Coolant, water-glycol or ethanol, is poured in through the top cover of this laboratory chiller, so it gets spills and wiping, and it comes off for service; 600 covers are needed a year. It rests on front and rear panels whose upper edges lie 463 mm above the bench and whose outer faces are 200 apart and 410 from front to back, with corner radii of 8 in front and 5 behind; they have M3 threads in their flanks at 456.5 high, 19.5 and 397.5 behind the front face. From 10 to 405 behind the front face the flanks are cut down to 462 high, to leave room for the cover's bends. The side panels between them end 462 high and have no fixing of their own at the top, so the cover must hold them in. A filler collar with a 60 mm spigot and a 78 mm gasket passes through on the centre line, 232 back, and takes its position from the tank below.

Spills and a collar clamped to its surface would soon test a painted cover, so I make it of bare 304, 1 mm thick, laser-cut, folded and given a satin polish.

Two side flanges, 13.5 mm high, reach over the case with 0.25 mm of play each side. They overlap the side panels by 11.5 mm and so hold their tops in. Two M3 screws a side go through 3.6 mm holes, with 4.2 mm of metal left below each hole. These four are its only fixing to the case.

The flanges run from 10.5 to 404.5 mm, short of the round corners, so there is no corner to weld. The top's own corners, 7 mm in front and 4 behind, stay inside the case's outline. The flanges' lower corners are rounded to 1.5 mm.

The filler hole is 61 mm. Its 0.5 mm all round the spigot lets the collar follow the tank while the cover follows the case, and the gasket covers the gap.

The part in build123d (millimetres):

```python
"""Lid."""

import math
from build123d import *

WIDTH, DEPTH, HEIGHT = 200, 410, 455
SKIN = 1
FOOT_H = 10
HALF, BOTTOM = WIDTH / 2, FOOT_H - SKIN
TOP = BOTTOM + HEIGHT
FRONT_R, REAR_R = 8, 5
LID_DROP, LID_FLANGE, LID_PLAY = 13.5, (10.5, 404.5), 0.25
CLEAR = {3: 3.6, 4: 4.8}  # ISO 273 coarse, for holes across bends
TANK_Y = 232
COLLAR_SPIGOT = 60
UP = (0, 0, 1)
SIDES = (-1, 1)


def at(point, axis=UP, x_dir=None):
    return Plane(origin=point, x_dir=x_dir, z_dir=axis).location


LID_FIX = [at((s * HALF, y, TOP - 7.5), (s, 0, 0)) for y in (19.5, 397.5) for s in SIDES]


def route(corners, radius):
    """Straights through the corners with an arc at each; one radius, or one for each corner."""
    p = [Vector(c) for c in corners]
    edges, last = [], p[0]
    for a, b, c, r in zip(p, p[1:], p[2:], radius if isinstance(radius, list) else [radius] * len(p)):
        u, v = (b - a).normalized(), (c - b).normalized()
        back = r * math.tan(math.radians(u.get_angle(v)) / 2)
        if (b - u * back - last).length > 0.001:
            edges.append(Edge.make_line(last, b - u * back))
        last = b + v * back
        if r:
            edges.append(Edge.make_tangent_arc(b - u * back, u, last))
    return Wire(edges + [Edge.make_line(last, p[-1])])


def folded(plane, corners, t, start, end, radius=None):
    """Sheet of thickness t folded inside these corners, which run anticlockwise, and drawn along the plane's normal."""
    with BuildPart() as part:
        with BuildSketch(plane.offset(start)):
            with BuildLine():
                add(route(corners, radius or 2 * t))
                offset(amount=t, side=Side.LEFT)
            make_face()
        extrude(amount=end - start, dir=plane.z_dir)
    return part.part


def holes(places, d, depth=4):
    with Locations(*places):
        Cylinder(d / 2, 2 * depth, mode=Mode.SUBTRACT)


edge = HALF + LID_PLAY + SKIN
with BuildPart() as part:
    with BuildSketch(Plane.XY.offset(TOP)) as top:
        Rectangle(WIDTH - 2 * SKIN, DEPTH, align=(Align.CENTER, Align.MIN))
        fillet(top.vertices().group_by(Axis.Y)[0], FRONT_R - SKIN)
        fillet(top.vertices().group_by(Axis.Y)[-1], REAR_R - SKIN)
    extrude(amount=-SKIN)
    add(folded(Plane.XZ, [(edge, TOP - LID_DROP), (edge, TOP), (-edge, TOP), (-edge, TOP - LID_DROP)], SKIN, -LID_FLANGE[1], -LID_FLANGE[0]))
    fillet(part.edges().filter_by(Axis.X).group_by(Axis.Z)[0], 1.5)
    holes(LID_FIX, CLEAR[3])
    holes([Pos(0, TANK_Y, TOP)], COLLAR_SPIGOT + 1)

result = part.part
```
